A generator's drawn aluminium lid needs a firm edge inside its front for the front panel's lock, which pulls the lid down on its sponge seals with about 150 N. Measured from the lid's front face at mid-length and from the underside of its rim, the lock needs an upright face 57 mm back and a top edge 36 mm up; the rim is 1.9 thick and turned in by 21, with an inside bend of 3, and the front face is straight for 250 each side of the middle and then runs back by 1 in 17. Two upright steel webs cross the lid, with facing sides 420 left and 322 right of the middle, and the part has to tie them together; it lives in damp outdoor air, and 20,000 are needed a year.

The lock's pull should reach the whole front rim, not one spot, so the part is a channel that runs from web to web and stands on the rim.

It is blanked from 1.21 galvanised steel and folded on the brake; the zinc suits damp air without another coat. The foot follows the lid's bowed front, 7 behind the face. That clears the rim's inside bend, which ends 4.9 behind it, and leaves 14 of foot on the 21 wide rim.

The upright stands 57 back and rises to 36, where an 11 mm lip turns forward and stiffens the edge that the lock catches.

At each end a tab 21 deep turns forward and lies flat on the cross web, for spot welds. The tabs stop short of foot and lip, so that the bends don't meet at the corners.

CAD program (FreeCAD, mm):

```python
"""Front stiffener. The channel that the front panel's lock catches: it lies on the lid's rim, and its end tabs are welded to the side stiffeners.
x = 0 is the lid's mid-length, y = 0 lies 343 behind its front face there, with +y to the rear, and z = 0 is the underside of its rim."""

import FreeCAD as App
import Part
from FreeCAD import Vector
from math import hypot, sqrt

GAUGE_18 = 1.21
GAUGE_14 = 1.9
BEND_R = 2
CORNER_R = 2
FRAME_X = -420
LIP_X = 322
LID_L = 1182
LID_W = 646
LID_T = GAUGE_14
LID_BOW = 20
LID_BOW_X = 250
CATCH_Y, CATCH_TOP, CATCH_LIP, CATCH_TAB, CATCH_INSET = -286, 36, 11, 21, 7  # the front stiffener's web, its lip and end tabs, and its edge on the rim

HINGES = ((FRAME_X, 1), (LIP_X, -1))  # the facing side of each cross web, and the way in from it


def rounded(corners, radii):
    """A closed wire through the corners, each rounded by its radius; rounded corners are square."""
    turns = []
    for i, (c, r) in enumerate(zip(corners, radii)):
        u = (corners[i - 1] - c).normalize()
        v = (corners[(i + 1) % len(corners)] - c).normalize()
        turns.append((c + u * r, c + (u + v) * (r - r / sqrt(2)), c + v * r))
    edges = []
    for i, (start, middle, end) in enumerate(turns):
        if radii[i]:
            edges.append(Part.Arc(start, middle, end).toShape())
        edges.append(Part.LineSegment(end, turns[(i + 1) % len(turns)][0]).toShape())
    return Part.Wire(edges)


def bent(outside, inside, t, r=BEND_R):
    """The section of a bent sheet between its outside and inside corners: bends have r inside."""
    bends = len(outside) - 2
    radii = [0] + [r + t] * bends + [0, 0] + [r] * bends + [0]
    return Part.Face(rounded(outside + inside[::-1], radii))


def front_line(left, right, inset):
    """A stretch of the lid's bowed front, moved in by the inset."""
    rise = LID_BOW / (LID_L / 2 - LID_BOW_X)
    bow_x = LID_BOW_X - inset * (hypot(1, rise) - 1) / rise
    return [Vector(x, -LID_W / 2 - LID_BOW + inset + rise * (abs(x) - bow_x), 0) for x in (left, -bow_x, bow_x, right)]


t, fold = GAUGE_18, BEND_R + GAUGE_18 + 1

start = FRAME_X + fold
channel = bent(
    [Vector(start, -LID_W, LID_T), Vector(start, CATCH_Y, LID_T),
     Vector(start, CATCH_Y, CATCH_TOP), Vector(start, CATCH_Y - CATCH_LIP, CATCH_TOP)],
    [Vector(start, -LID_W, LID_T + t), Vector(start, CATCH_Y - t, LID_T + t),
     Vector(start, CATCH_Y - t, CATCH_TOP - t), Vector(start, CATCH_Y - CATCH_LIP, CATCH_TOP - t)],
    t,
).extrude(Vector(LIP_X - FRAME_X - 2 * fold, 0, 0))

edge = front_line(FRAME_X, LIP_X, CATCH_INSET)
rim = Part.Face(Part.makePolygon([*edge, Vector(LIP_X, 0, 0), Vector(FRAME_X, 0, 0), edge[0]]))
part = channel.common(rim.extrude(Vector(0, 0, CATCH_TOP + 1)))

tabs = []
bottom = LID_T + fold
for x, way in HINGES:
    tab = bent(
        [Vector(x + way * 2 * fold, CATCH_Y, bottom), Vector(x, CATCH_Y, bottom),
         Vector(x, CATCH_Y - CATCH_TAB, bottom)],
        [Vector(x + way * 2 * fold, CATCH_Y - t, bottom), Vector(x + way * t, CATCH_Y - t, bottom),
         Vector(x + way * t, CATCH_Y - CATCH_TAB, bottom)],
        t,
    )
    tabs.append(tab.extrude(Vector(0, 0, CATCH_TOP - LID_T - 2 * fold)))
part = part.multiFuse(tabs).removeSplitter()

# the free corners of the rim flange, the lip and the tabs
corners = [
    e for e in part.Edges
    if abs(e.Length - t) < 1e-3
    and abs(e.CenterOfMass.x) > LID_BOW_X + 1
    and e.CenterOfMass.y < CATCH_Y - CATCH_LIP + 1
]
result = part.makeFillet(CORNER_R, corners)
Part.show(result)
```
